A moving finger of a prosthetic hand turns on a steel hub; this part gives it its shape. Datum: the hub's axle, with x along the finger and z toward its back.

- The hub ends in a flat face at x 7.5. From it a blade of the same 420 stainless steel, 3 mm thick, with two 2 mm holes, curves forward to x 53. It is about 6 mm high near the hub and thins to 2 mm at its end. The joint must never work loose.
- The finger closes into an 11 mm gap between fixed fingers, and must find its way in even when pushed slightly sideways.
- A rubber pad, 9.6 mm wide with 1.5 mm side walls, sits underneath on an arc of radius 47 about (31.3, −41.1), from 43° to 77°. It carries up to 44 N, 61 mm from the axle.
- Open, the finger stops against a rib that touches its back 12 to 16 mm from the axle, on a line 4.5 mm above it that rises at 10.5°.
- A ratchet on the hub holds the finger in clicks. On the last one, 18° down from the pose drawn, its straight underside lies level, 8 mm below the axle. 2° further it stops on a sill 8.6 mm below the axle, which ends 17.5 mm ahead of it.
- Nothing may pass 75 mm from the axle.
- Wet use. Quantity: 10,000 a year.

I mould the digit straight over the blade, in glass-filled nylon. The nylon flows through the blade's two holes and locks there, so no screw or glue can loosen.

The steel can carry the bending as far as it reaches. At the hub, 44 N on a 53.5 mm arm would stress the blade alone at 44 × 53.5 × 6 / (3 × 6²) = 131 MPa, which is little for steel. The blade's worst place is near x 44, where it is only 2.3 mm high: 44 × 17 × 6 / (3 × 2.3²) = 283 MPa. That is still under the 345 MPa or so at which this steel yields unhardened, and the nylon round it takes a share. Past the blade's end the nylon carries the load alone, on a section of about 10 × 4.3 mm: 44 × 8 × 6 / (10 × 4.3²) = 11 MPa, which is little for it even when wet. About 3.5 mm of nylon lies on each side of the blade.

The digit is 10 mm wide, which leaves 0.5 mm a side in the gap. Its long edges are rounded to 1.2 mm, and the tip narrows by about 0.85 mm a side to lead it in.

The back is straight near the hub, where it meets the stop's rib squarely, and then runs into an arch. Underneath, a rebate takes the pad. A raised key, 6.5 mm wide and 0.6 mm high, stands between the pad's walls and takes the shear off the glue. The mould parts on the digit's middle plane.

CAD program (CadQuery, mm):

```python
"""Digit."""

import math
import cadquery as cq

DRAFT = 1
TIP_R = 2.2
BOND_LINE = 0.05  # round the pad's key, which takes the shear off the glue
LAST_CLICK = -18
DIGIT_W, DIGIT_EDGE_R = 10, 1.2
DIGIT_BACK, DIGIT_BACK_SLOPE = 4.5, 10.5  # offset and slope of the straight back
DIGIT_BELLY = 8  # offset of the straight underside, which lies level on the last click
DIGIT_CROWN, DIGIT_CROWN_R = (27.5, -39), 51.4
DIGIT_GRIP, DIGIT_GRIP_R = (31.3, -41.1), 45
DIGIT_TIP_ANGLE = 38
TIP_TAPER, TIP_TAPER_FROM = 1, 45  # a side for each 6 mm past that angle: it leads the tip in between the fingers
PAD_SEAT_R, DIGIT_PAD_FROM, DIGIT_PAD_TO = DIGIT_GRIP_R + 2, 133, 167
DIGIT_PAD_W = 9.6
PAD_WALL = 1.5
PAD_KEY_H = 0.6
HUB_FRONT = 7.5
TANG_T, TANG_ROOT, TANG_HOLE_D, TANG_HOLES = 3, 3.3, 2, [(15, 1.8), (24, 4.1)]
TANG_BEND = [(40.5, 6.5, 12), (52, 2.4, 0.6), (52.8, 4, 0.6), (38, 10.2, 18)]  # it follows the digit's arch (x, z, radius)


def polar(radius, angle, about=(0, 0)):
    return about[0] + radius * math.cos(math.radians(angle)), about[1] + radius * math.sin(math.radians(angle))


def along(offset, slope, run, about=(0, 0)):
    """A point on the line of that slope which passes "about" at that offset."""
    return polar(run, slope, polar(offset, slope + 90, about))


def rounded(wire, *corners):
    """An outline in the XZ plane, filleted at corners (x, z, radius)."""
    face = cq.Face.makeFromWires(wire)
    for x, z, radius in corners:
        corner = cq.Vector(x, 0, z)
        nearest = min(face.Vertices(), key=lambda v: (v.Center() - corner).Length)
        face = face.fillet2D(radius, [nearest])
    return face.outerWire()


def inset(wire, by):
    """An outline of lines and arcs in the XZ plane, moved inward."""
    edges = list(wire)
    path = []  # each edge with its parameters at the start and end, going round
    for before, edge in zip(edges[-1:] + edges[:-1], edges):
        joined = any((edge.positionAt(0) - before.positionAt(t)).Length < 1e-4 for t in (0, 1))
        path.append((edge, 0, 1) if joined else (edge, 1, 0))
    rim = [e.positionAt(t) for e, start, end in path for t in (start, 0.5)]
    inward = cq.Vector(0, math.copysign(1, sum(a.cross(b).y for a, b in zip(rim, rim[1:] + rim[:1]))), 0)

    def normal(step, t):
        edge, start, end = step
        return inward.cross(edge.tangentAt(t)) * (end - start)

    corners = []
    for before, step in zip(path[-1:] + path[:-1], path):
        m, n = normal(before, before[2]), normal(step, step[1])
        corners.append(step[0].positionAt(step[1]) + (m + n) * (by / (1 + m.dot(n))))
    moved = []
    for step, a, b in zip(path, corners, corners[1:] + corners[:1]):
        if step[0].geomType() == "LINE":
            moved.append(cq.Edge.makeLine(a, b))
        else:
            moved.append(cq.Edge.makeThreePointArc(a, step[0].positionAt(0.5) + normal(step, 0.5) * by, b))
    return cq.Wire.assembleEdges(moved)


def prism(wire, length, draft=DRAFT):
    """The outline drawn along y from the XZ plane, narrowing by the draft."""
    narrower = length * math.tan(math.radians(draft))
    end = inset(wire, narrower).translate(cq.Vector(0, length, 0))
    return cq.Workplane(obj=cq.Solid.makeLoft([inset(wire, 0), end], True))


def digit_profile():
    """Seen along y: a straight neck that runs into an arched finger."""
    def meets(offset, slope, centre, radius):
        foot = cq.Vector(*along(offset, slope, 0))
        run = (cq.Vector(*centre) - foot).dot(cq.Vector(*polar(1, slope)))
        gap = (cq.Vector(*along(offset, slope, run)) - cq.Vector(*centre)).Length
        return along(offset, slope, run + math.sqrt(radius ** 2 - gap ** 2))

    knuckle = meets(DIGIT_BACK, DIGIT_BACK_SLOPE, DIGIT_CROWN, DIGIT_CROWN_R)
    crook = meets(-DIGIT_BELLY, -LAST_CLICK, DIGIT_GRIP, DIGIT_GRIP_R)
    nail, tip = polar(DIGIT_CROWN_R, DIGIT_TIP_ANGLE - 3, DIGIT_CROWN), polar(DIGIT_GRIP_R, DIGIT_TIP_ANGLE, DIGIT_GRIP)
    profile = (
        cq.Workplane("XZ")
        .moveTo(*along(-DIGIT_BELLY, -LAST_CLICK, -2))
        .lineTo(*along(DIGIT_BACK, DIGIT_BACK_SLOPE, 0))
        .lineTo(*knuckle)
        .threePointArc(polar(DIGIT_CROWN_R, 60, DIGIT_CROWN), nail)
        .lineTo(*tip)
        .threePointArc(polar(DIGIT_GRIP_R, 60, DIGIT_GRIP), crook)
        .close()
        .val()
    )
    return rounded(profile, (*knuckle, 25), (*crook, 15), (*nail, TIP_R), (*tip, TIP_R - 0.4))


def tang():
    """The blade over which the digit is moulded."""
    corners = [(HUB_FRONT - 0.5, -TANG_ROOT), *[c[:2] for c in TANG_BEND], (HUB_FRONT - 0.5, TANG_ROOT)]
    blade = rounded(cq.Workplane("XZ").polyline(corners).close().val(), *TANG_BEND)
    return (
        cq.Workplane("XZ")
        .add(blade)
        .toPending()
        .extrude(TANG_T / 2, both=True)
        .cut(cq.Workplane("XZ").pushPoints(TANG_HOLES).circle(TANG_HOLE_D / 2).extrude(TANG_T, both=True))
    )


def pad_rebate():
    """Seen along y: the seat of the digit's pad."""
    first, last = DIGIT_PAD_FROM - 90.4, DIGIT_PAD_TO - 89.6
    ends = [polar(PAD_SEAT_R, angle, DIGIT_GRIP) for angle in (first, last)]
    rebate = (
        cq.Workplane("XZ")
        .moveTo(*ends[0])
        .threePointArc(polar(PAD_SEAT_R, (first + last) / 2, DIGIT_GRIP), ends[1])
        .lineTo(*polar(DIGIT_GRIP_R - 2, last + 8, DIGIT_GRIP))
        .lineTo(*DIGIT_GRIP)
        .lineTo(*polar(DIGIT_GRIP_R - 2, first - 1, DIGIT_GRIP))
        .close()
        .val()
    )
    return rounded(rebate, (*ends[1], 1))


def pad_key():
    """The rib on the seat that locates the pad."""
    half_w = DIGIT_PAD_W / 2 - PAD_WALL - BOND_LINE
    first, last = DIGIT_PAD_FROM - 89, DIGIT_PAD_TO - 91
    middle = (first + last) / 2
    outer, inner = PAD_SEAT_R + 0.5, PAD_SEAT_R - PAD_KEY_H
    return (
        cq.Workplane("XZ")
        .moveTo(*polar(outer, first, DIGIT_GRIP))
        .threePointArc(polar(outer, middle, DIGIT_GRIP), polar(outer, last, DIGIT_GRIP))
        .lineTo(*polar(inner, last, DIGIT_GRIP))
        .threePointArc(polar(inner, middle, DIGIT_GRIP), polar(inner, first, DIGIT_GRIP))
        .close()
        .extrude(half_w, both=True)
    )


def make_digit():
    half = DIGIT_W / 2
    run_x, run_z = polar(1, TIP_TAPER_FROM)
    toward_tip = cq.Plane(origin=(DIGIT_GRIP[0], 0, DIGIT_GRIP[1]), xDir=(0, 1, 0), normal=(run_x, 0, run_z))
    taper = (
        cq.Workplane(toward_tip)
        .polyline([(half, 0), (half + 1, 0), (half + 1, -12), (half - 2 * TIP_TAPER, -12)])
        .close()
        .extrude(2 * DIGIT_CROWN_R)
    )
    side = (
        prism(digit_profile(), half)
        .faces(">Y")
        .edges("not <X")
        .fillet(DIGIT_EDGE_R)
        .cut(cq.Workplane("XY").box(30, 30, 30).translate((HUB_FRONT - 15, 0, 0)))
        .cut(prism(pad_rebate(), DIGIT_W, -0.5 * DRAFT))
        .cut(taper)
    )
    return side.union(side.mirror("XZ")).union(pad_key()).cut(tang())


result = make_digit()
```
